In a brushless joint motor whose rotor turns outside the coils, this ring holds 28 magnets and closes the magnetic path behind them. Taking z rearward from the output face, it fits on a bell's lip, 75.36 mm across from z 2.5 to 7, behind a 79 mm rim; the magnets are 7 mm wide and 13.5 mm long from z 5, ground behind to 75.36 mm across, and each passes about 0.8 T. A fixed housing begins at z 19.3 and must never be touched, although the rotor tilts and warms. Peak torque is 2.5 N m, speed 2,400 rpm, the air dry, and 1,500 are needed a year.

The magnetic path calls for iron, and mild steel tube is the cheap form of it. The ring is bored and turned in one chucking, so that the wall is even, then faced and painted against rust with the bore masked, as a coat of paint there would fill the 0.02 mm a side that the adhesive needs.

Half of each magnet's flux runs sideways through the wall. Flush with the 79 mm rim and with a bore of 75.4 mm, the wall is 1.8 mm and carries 0.8 × 3.5 / 1.8 = 1.6 T, short of saturation.

The bore leaves 0.04 mm on the diameter for adhesive, both on the lip and behind the magnets. A press fit would load the bell instead. At peak torque the bond on the unbroken 2.5 mm of the lip sees 66 N over 592 mm², about 0.1 MPa.

The ring is 16.3 mm long. It covers the magnets and ends at z 18.8, which leaves 0.5 mm to the housing; whether that outlasts tilt and heat together is to be tested. Small chamfers at both ends of the bore lead the parts in.

CAD program (CadQuery, mm):

```python
"""Flux ring. It is drawn from z = 0 at its front end, which lies 2.5 behind the output face; RIM_Z and RING_END_Z count from that face."""

import cadquery as cq

MOTOR_D = 79
EDGE = 0.3  # lead-in and edge break
RIM_Z = 2.5
RING_BORE = 75.4  # the wall carries half a pole's flux without saturating
RING_END_Z = 18.8  # a running gap of 0.5 takes the tolerances, the warm bell's dishing and the tilt


length = RING_END_Z - RIM_Z
ring = (
    cq.Workplane("XY")
    .circle(MOTOR_D / 2)
    .circle(RING_BORE / 2)
    .extrude(length)
    .edges("%CIRCLE")
    .edges(cq.selectors.RadiusNthSelector(0))
    .chamfer(EDGE)
)

result = ring
```
